A pedal's strap pulls a muting beam down, and this piece is where the strap's sewn eye hangs on the beam. The beam is a steel tube 25 mm wide and 20 mm high with 1.5 mm walls. Measured from the strap's centre line along the beam, a return spring in a 32 mm cup hangs under it at 50 mm. The webbing is 20 mm wide, and the eye has to slip on and off by hand, without tools, and stay on when the strap goes slack. Each stroke pulls with 182 N; a strap set too short, with a pupil standing on the pedal, gives 600 N. Classroom use, 400 pieces a year.

The eye must come off by hand, so I make an open hook from one bent rod, opening away from the spring.

The leg stands 26 mm from the strap's line. That leaves 3 mm between the rod and the spring's cup and allows a 15 mm bend beside a 22 mm flat for the 20 mm webbing. The flat lies 26 mm under the beam, which gives fingers room. Past it the tip rises at 35° for 20 mm, so a slack eye does not slide off.

The 600 N case settles the rod: 600 × 26 = 15,600 N·mm. On 10 mm rod that is 159 MPa, or about 220 MPa on the inside of the bend with the direct pull added, just under the 235 MPa yield of S235. An 8 mm rod would see 310 MPa and open up.

The leg runs through both walls of the beam, so they share the bending and a thin wall is not torn. It is welded in at the top, then coated with the beam.

CAD program (CadQuery, mm):

```python
"""Stirrup. A hook, open away from the spring, off which the strap's eye slips; its leg passes through both walls of the beam"""

from math import cos, radians, sin
import cadquery as cq

BEAM_H = 20
STIRRUP_D, STIRRUP_R, STIRRUP_FLAT, STIRRUP_DROP, STIRRUP_TIP, STIRRUP_RISE = 10, 15, 22, 26, 20, 35
STIRRUP_X = STIRRUP_FLAT / 2 + STIRRUP_R

rise = radians(STIRRUP_RISE)

path = (
    cq.Workplane("XZ")
    .moveTo(STIRRUP_X, BEAM_H)
    .lineTo(STIRRUP_X, STIRRUP_R - STIRRUP_DROP)
    .tangentArcPoint((STIRRUP_FLAT / 2, -STIRRUP_DROP), relative=False)
    .lineTo(-STIRRUP_FLAT / 2, -STIRRUP_DROP)
    .tangentArcPoint((-STIRRUP_R * sin(rise), STIRRUP_R * (1 - cos(rise))))
    .line(-STIRRUP_TIP * cos(rise), STIRRUP_TIP * sin(rise))
)

result = cq.Workplane("XY", origin=(STIRRUP_X, 0, BEAM_H)).circle(STIRRUP_D / 2).sweep(path)
```
